- Job: closes the left flank of a spraying drone's frame against rain and spray. 200 a year.
- Datum: machine centre, on the top plate's upper face; x left, y astern, z up.
- Plates: edge at x = 217 between y = ±80, then in to (178, ±148). The lower plate's underside is at z = -54 and needs shelter.
- Fixing points: M3 threads just under the 2 mm top plate, reached through its holes at (196, ±42).
- Two arms, 50 mm across, leave at 30 degrees either side of x. At radius 207 their axes are at z = -27; they rise 3.5 degrees. The cover must lift off with the arms in place.
- Tank shelf: out to x = 170, y = ±62, up to z = 23. It lifts straight out.
- Tank behind the shelf: body out to x = ±150, y = ±104, through the top plate; above z = 32 its head reaches x = ±153, y = -72 to 122. Both have their corners cut by 24 mm.
- Latch: 14 mm post at (180, 0); its lever sweeps a 24 mm radius from z = 23.5 up. It is screwed in from above after the cover, and comes out before it.
- Front and rear covers meet this one on lines from the centre through (166, ±152).
- An 8 mm hose hangs from the lower edge by a clip for a 2.5 mm panel.

The cover needs screw wells, arm openings and a stiff edge in one thin shell, so I injection mould it in PC-ABS with a 2.5 mm wall, which also suits the hose clip. The walls lean 1 degree to leave the mould.

The skirt runs down to z = -69, 15 mm below the lower plate, so water drips clear of it. The arm openings are 52 mm wide and open downward. The cover therefore drops over the 50 mm arms and lifts off without touching them.

Both ends wrap 14 mm round the frame's shoulders. A flat skirt cut by two arm openings would flap; the returns stiffen it.

The roof is cut back 4 mm clear of the tank and its shelf, with a slot as far from the latch post. Beside the latch it tops out at 22.5 mm, 1 mm under the lever. Two wells, 7 mm across at the foot, take the M3 heads down to a 2.5 mm floor on the plate.

A plain roof edge would let water fall onto the top plate through the 4 mm gap. The whole edge, latch slot included, therefore turns down in a 2.5 mm wall to z = 1.2, where it squeezes 1.5 mm rubber on the plate by 0.3 mm. A roof cut round the tank's head, to lift off past it, would leave 16 mm open at the rear corner. This one runs in under the head, 9.5 mm below it, so the tank has to come out before the cover.

At the tank's corners the wall stands on the rubber trim of the plate's opening. Round the shelf and the latch I ask the top plate's designer for a rubber strip, 1.5 mm thick and 5 mm wide, glued on under the wall. I ask the designer of the front and rear covers for the same wall, 4 mm from the tank and down to z = 1.2, so that it carries on from mine across a 0.6 mm joint.

CAD program (build123d, mm):

```python
"""Left cover. Here z counts from the ground; the brief's datum, the top plate's upper face, is at z = DECK_Z = 574."""

import functools
import math
from build123d import *

def sin(angle):
    return math.sin(math.radians(angle))


def cos(angle):
    return math.cos(math.radians(angle))


def both_sides(points):
    """The points and their mirror images across x = 0, in order round an outline."""
    return [*points, *((-p[0], *p[1:]) for p in reversed(points))]


def corners(x, y):
    return [(x, y), (-x, y), (-x, -y), (x, -y)]


ARMS = (1, 2, 3, 4, 5, 6)
SIDE_ARMS = (2, 3, 5, 6)  # these fold and carry the drop bars and legs
AZIMUTH = {n: 60 * n - 150 for n in ARMS}
SIDE_ROOT_R, END_ROOT_R = 207, 243  # from the centre to the middle of a root
CLEAR = {3: 3.4, 4: 4.5, 5: 5.5}  # clearance holes
PLATE_T = 2
KEEL_Z = 520
FRAME_GAP = 50
FLOOR_Z = KEEL_Z + PLATE_T
DECK_Z = FLOOR_Z + FRAME_GAP + PLATE_T
ARM_Z = FLOOR_Z + FRAME_GAP / 2
SIDE_POSTS = corners(196, 42)
END_POSTS = corners(104, 158)
ROOF_SCREWS = corners(50, 212)
NOSE, NECK, SHOULDER, FLANK = (50, -268), (124, -152), (180, -152), (221, -81)  # corners of the plan, front left
COVER_WALL, COVER_DRAFT = 2.5, 1
SKIRT_Z, SEAM_Z, ROOF_Z = 505, 551, 596.5
REAR_EAVE_Z, REAR_BEVEL = 578, 30
RIDGE = (92, -121, 648)
HOOD_FOOT, HOOD_HIP = (72, -228, ROOF_Z), (130, -126, 612)
SHOULDER_TOP, SHOULDER_END = (127, -114, 620), -66
SEAM = 0.3  # each cover stops so far short of a split line
SIDE_WRAP = 14  # the side covers reach round the shoulders, which stiffens their skirts
ROOT_NOTCH = 52
WELL_D, WELL_BOSS = 7, 11  # screw wells
TANK_ROOM = 4  # between tank and covers
TANK_X, TANK_Y, TANK_CHAMFER = 150, 104, 24
TRIM_SET = 1.2  # the rubber on the plate, squeezed from 1.5
TANK_RIB = (26, -114, 262, 326)  # half width, face, knee, top
BELT = (170, 62, 22)  # reach, half length, height: the tank hangs on these
LATCHES = [(180, 0), (-180, 0)]  # they turn over the belts
LATCH_D = 14
ROOT_HALF = 19
UP = (Align.CENTER, Align.CENTER, Align.MIN)
CUT = Mode.SUBTRACT
FAR = 1000
STATION = {n: Rot(0, 0, AZIMUTH[n]) * Pos(SIDE_ROOT_R if n in SIDE_ARMS else END_ROOT_R, 0, 0) for n in ARMS}  # on the ground, under each root


def turned(outside, inside=None, axis=Axis.Z):
    """The solid between two half sections, each of (along the axis, diameter); solid right through without the second."""
    inside = inside or [(outside[0][0], 0), (outside[-1][0], 0)]
    across = Vector(0, 0, 1) if abs(axis.direction.Z) < 0.9 else Vector(1, 0, 0)
    section = Plane(axis.position, x_dir=axis.direction, z_dir=axis.direction.cross(across))
    with BuildPart() as body:
        with BuildSketch(section):
            with BuildLine():
                Polyline(list(dict.fromkeys((a, d / 2) for a, d in [*outside, *reversed(inside)])), close=True)
            make_face()
        revolve(axis=axis)
    return body.part


def outline(points, inset=0, corner=0):
    with BuildSketch() as sketch:
        with BuildLine():
            Polyline(points, close=True)
        make_face()
        if inset:
            offset(amount=-inset, kind=Kind.INTERSECTION)
        if corner:
            fillet(sketch.vertices(), corner)
    return sketch.sketch


def prism(points, bottom, top, inset=0):
    with BuildPart() as body:
        with BuildSketch(Plane.XY.offset(bottom)):
            add(outline(points, inset))
        extrude(amount=top - bottom)
    return body.part


def facet(a, b, c, within):
    """The plane through three points, facing away from a fourth."""
    a, b, c = Vector(a), Vector(b), Vector(c)
    normal = (b - a).cross(c - a)
    return Plane(a, z_dir=normal if normal.dot(a - Vector(within)) > 0 else -normal)


def wall(a, b, within=(0, 0, 0)):
    return facet((*a, 0), (*b, 0), (*a, 1), within)


def level(z, way):
    return Plane((0, 0, z), z_dir=(0, 0, way))


def paired(*planes):
    """Each plane and its mirror image across x = 0."""
    return [*planes, *(Plane((-p.origin.X, p.origin.Y, p.origin.Z), z_dir=(-p.z_dir.X, p.z_dir.Y, p.z_dir.Z)) for p in planes)]


def faceted(planes, inset=0, corner=0):
    """The convex solid behind the planes, set in by inset, or grown where that is negative; its outer edges have the radius corner."""
    with BuildPart() as body:
        Box(2 * FAR, 2 * FAR, 2 * FAR)
        for plane in planes:
            split(bisect_by=plane.offset(-max(inset, corner) if corner else -inset), keep=Keep.BOTTOM)
        if corner:
            offset(amount=corner - inset, kind=Kind.ARC)
    return body.part


def octagon(x, y, cut):
    return both_sides([(x - cut, -y), (x, cut - y), (x, y - cut), (x - cut, y)])


TANK_PLAN = octagon(TANK_X, TANK_Y, TANK_CHAMFER)
BELT_PLAN = corners(*BELT[:2])
LATCH_PLAN = corners(LATCHES[0][0] + LATCH_D / 2, LATCH_D / 2)
RIB_PLAN = both_sides([(TANK_RIB[0], TANK_RIB[1]), (TANK_RIB[0] + 8, -TANK_Y), (TANK_RIB[0] + 8, TANK_Y / 2)])


def leaning(a, b, lean, z=SEAM_Z):
    """A wall through a and b at height z that draws in upward (1) or downward (-1)."""
    return facet((*a, z), (*b, z), wall(a, b).offset(-sin(COVER_DRAFT)).origin + Vector(0, 0, z + lean * cos(COVER_DRAFT)), (0, 0, z))


@functools.cache
def skin(inset, lean=1):
    """The body's outside as one solid, set in by inset. Its walls draw in upward with lean 1, as for this cover, and downward with -1."""
    core = (0, 0, ARM_Z)
    rear = {p: (p[0], -p[1]) for p in (NOSE, NECK, SHOULDER, FLANK)}
    floor, roof, waist = level(SKIRT_Z if lean < 0 else SKIRT_Z - 20, -1), level(ROOF_Z, 1), level(SEAM_Z - 20, -1)

    def side(a, b):
        return leaning(a, b, lean)

    def bevel(a, b):
        """The rear roof falls to its eave along the wall from a to b."""
        return facet((*a, REAR_EAVE_Z), (*b, REAR_EAVE_Z), wall(a, b).offset(-REAR_BEVEL).origin + Vector(0, 0, ROOF_Z), core)

    middle = [*paired(side(SHOULDER, FLANK), side(FLANK, rear[FLANK]), side(rear[FLANK], rear[SHOULDER])), side(NECK, SHOULDER), side(rear[NECK], rear[SHOULDER])]
    nose = [*paired(side(NOSE, NECK)), side(NOSE, (0, NOSE[1])), Plane((0, FLANK[1], 0), z_dir=(0, 1, 0))]
    tail = [*paired(side(rear[NOSE], rear[NECK])), side(rear[NOSE], (0, -NOSE[1])), Plane((0, -FLANK[1], 0), z_dir=(0, -1, 0))]
    flank_fall = facet((*FLANK, ROOF_Z), (*rear[FLANK], REAR_EAVE_Z), (FLANK[0] - REAR_BEVEL, -FLANK[1], ROOF_Z), core)
    hood = [level(RIDGE[2], 1), facet(RIDGE, (0, *RIDGE[1:]), (*NOSE, ROOF_Z), core), *paired(facet(RIDGE, HOOD_FOOT, HOOD_HIP, core), facet(RIDGE, HOOD_HIP, (RIDGE[0], 0, RIDGE[2]), core))]
    shoulders = [facet(SHOULDER_TOP, (*NECK, ROOF_Z), (*SHOULDER, ROOF_Z), core), facet(SHOULDER_TOP, (0, *SHOULDER_TOP[1:]), (0, SHOULDER_END, ROOF_Z), core),
                 *paired(facet(SHOULDER_TOP, (*SHOULDER, ROOF_Z), (*FLANK, ROOF_Z), core)), Plane((0, SHOULDER_END, 0), z_dir=(0, 1, 0))]
    with BuildPart() as body:
        add(faceted([*middle, floor, roof, *paired(flank_fall, bevel(rear[FLANK], rear[SHOULDER])), bevel(rear[NECK], rear[SHOULDER])], inset))
        add(faceted([*nose, floor, roof], inset))
        add(faceted([*tail, floor, roof, *paired(bevel(rear[NOSE], rear[NECK])), bevel(rear[NOSE], (0, -NOSE[1]))], inset))
        if lean > 0:
            add([faceted([*nose, waist, *hood], inset), faceted([*middle, waist, *shoulders], inset)])
    return body.part


def sector(toward, bottom, top):
    """What lies toward the nose (-90), the left (0) or the tail (90), between two heights."""
    x, y = 2 * (SHOULDER[0] - SIDE_WRAP), 2 * SHOULDER[1]
    return prism([(0, 0), *{-90: [(-x, y), (x, y)], 0: [(x, y), (x, -y)], 90: [(x, -y), (-x, -y)]}[toward]], bottom, top, SEAM)


def tank_room(more=0):
    """The tank passes through this with its rib and belts, and the latches stand in it."""
    with BuildPart() as room:
        for plan in (TANK_PLAN, RIB_PLAN, BELT_PLAN, LATCH_PLAN):
            add(faceted([leaning(a, b, -1, DECK_Z) for a, b in zip(plan, plan[1:] + plan[:1])], -TANK_ROOM - more))
    return room.part


def well(d, start, end):
    """A cone that is d across at a screw's seat and widens away from it."""
    return turned([(start, d), (end, d + 2 * abs(end - start) * sin(COVER_DRAFT))])


def root_notch(n, way):
    """Room for a root in a cover's wall, open upward (1) or downward (-1)."""
    half, far = ROOT_NOTCH / 2, way * 2 * ROOT_NOTCH
    with BuildPart() as notch:
        with BuildSketch(Plane.YZ.offset(ROOT_HALF)):
            with Locations((0, ARM_Z + 1.5)):
                Circle(half)
                add(outline(both_sides([(half, 0), (half + abs(far) * sin(COVER_DRAFT), far)])[::way]))
        extrude(amount=ROOT_HALF)
    return STATION[n] * notch.part


COVER_WELLS = {-90: [p for p in ROOF_SCREWS + END_POSTS if p[1] < 0], 0: [p for p in SIDE_POSTS if p[0] > 0], 90: [p for p in ROOF_SCREWS + END_POSTS if p[1] > 0]}
COVER_ROOTS = {-90: [1], 0: [2, 3], 90: [4]}
COVER_RIM = {-90: SEAM_Z + SEAM, 0: SKIRT_Z, 90: SEAM_Z + SEAM}


def upper_cover(toward):
    """Screwed to the top plate through its wells. A wall round the tank, its belt and its latch seals on the plate's rubber."""
    with BuildPart() as shell:
        add(skin(0))
        add(skin(COVER_WALL), mode=CUT)
        add(tank_room(COVER_WALL) & skin(COVER_WALL / 2) & sector(toward, DECK_Z + TRIM_SET, FAR))
        for p in COVER_WELLS[toward]:
            add(Pos(*p) * well(WELL_BOSS, DECK_Z, RIDGE[2]) & skin(COVER_WALL / 2))
            add(Pos(*p) * well(WELL_D, DECK_Z + COVER_WALL, RIDGE[2]), mode=CUT)
            with Locations((*p, DECK_Z)):
                Cylinder(CLEAR[3] / 2, COVER_WALL, align=UP, mode=CUT)
        add([tank_room(), *(root_notch(n, -1) for n in COVER_ROOTS[toward])], mode=CUT)
        add(sector(toward, COVER_RIM[toward], FAR), mode=Mode.INTERSECT)
    return shell.part


result = upper_cover(0)
```
